The middle phase of a 415 V distribution board needs a conductor that takes 250 A from the main switch to ten cross bars, each screwed down with M4. Measured from the middle of a 540 mm insulating run, it lies in a groove 20.6 mm wide, with an insulating sheet 5 mm above the groove's seat, and the cross bars sit on its front at 54 mm pitch from 243 mm above to 243 mm below. The switch's M8 terminal is 325.5 mm below the middle and 16 mm deeper than the seat, in a recess 25 mm wide that ends 10.5 mm beyond the bolt; a 25 kA fault pushes the bar sideways with 16 N per mm, also where it leaves the groove, the room reaches 35 °C, and 3,000 are needed a year.

One bar runs from the switch to the last cross bar, so there is no bolted link between them to heat up. It is flat ETP copper of 20 x 5 mm, cut, bent, drilled and tapped in a jig, then tinned to keep its contact faces sound.

The full section carries 250 / 100 = 2.5 A/mm². Across an M4 hole 80 mm² is left, or 3.1 A/mm². The 5 mm thickness gives each M4 screw seven threads, so no nuts are needed behind the bar.

Past the run's lower end the bar steps down 16 mm at 45 degrees onto the terminal. The inside bend radius is 7.5 mm, which stretches the outer skin by 5 / 20 = 25%. The bar ends 9.5 mm beyond the centre of its 8.4 mm bolt hole, 1 mm short of the recess wall.

Between groove and bolt 55.5 mm is unsupported. A fault bends it edgewise, where it is 20 mm deep: 16 x 55.5² / 8 / 333 = 18 MPa.

The model, in FreeCAD:

```python
"""Phase bar."""

import math

import FreeCAD as App
import Part
from FreeCAD import Vector

TRAY_H = 28
PITCH, MODULES, WAYS = 18, 5, 6  # pole pitch; modules, and branch bars in each
MODULE_L = WAYS * PITCH
BUS_L = MODULES * MODULE_L
BUS_Z = 160
BAR_W = 20
BAR_T = 5
BAR_R = 7.5
BAR_SEAT = 18
WAY_AT = [(BUS_L - PITCH) / 2 - k * PITCH for k in range(MODULES * WAYS)]  # from the top: L1, L2, L3, L1 ...
SWITCH = (105, 161, 70)
PAD_Y = 70
PAD_TOP = 30
SHROUD_L = 45
SWITCH_Z = BUS_Z - BUS_L / 2 - SHROUD_L - SWITCH[1] / 2
CRANK_AT, CRANK = -BUS_L / 2 - 12, TRAY_H + BAR_SEAT - PAD_TOP  # the phase bar steps down at 45 degrees
BAR_HOLE = SWITCH_Z + PAD_Y - BUS_Z
BAR_ENDS = (BAR_HOLE - 9.5, BUS_L / 2 - 1)


def fillet_at(shape, points, r):
    """Fillet the edges whose middles are at the points."""
    edges = [e for e in shape.Edges if any(e.CenterOfMass.distanceToPoint(p) < 0.01 for p in points)]
    return shape.makeFillet(r, edges)


def hole(d, y):
    """Cutter for a hole through the bar."""
    return Part.makeCylinder(d / 2, CRANK + BAR_T + 2, Vector(0, y, -CRANK - 1))


phase = 1

# corners of the two bends, in the plane x = 0
shift = BAR_T * math.tan(math.radians(45 / 2))
low_outer = Vector(0, CRANK_AT - CRANK, -CRANK)
low_inner = Vector(0, CRANK_AT - CRANK - shift, BAR_T - CRANK)
high_inner = Vector(0, CRANK_AT, 0)
high_outer = Vector(0, CRANK_AT - shift, BAR_T)

section = Part.Face(Part.makePolygon([
    Vector(0, BAR_ENDS[0], -CRANK),
    low_outer,
    high_inner,
    Vector(0, BAR_ENDS[1], 0),
    Vector(0, BAR_ENDS[1], BAR_T),
    high_outer,
    low_inner,
    Vector(0, BAR_ENDS[0], BAR_T - CRANK),
    Vector(0, BAR_ENDS[0], -CRANK),
]))
bar = section.translated(Vector(-BAR_W / 2, 0, 0)).extrude(Vector(BAR_W, 0, 0))
bar = fillet_at(bar, [low_inner, high_inner], BAR_R)
bar = fillet_at(bar, [low_outer, high_outer], BAR_R + BAR_T)
bar = bar.cut([hole(4, y) for y in WAY_AT[phase::3]] + [hole(8.4, BAR_HOLE)])

result = bar
Part.show(result)
```
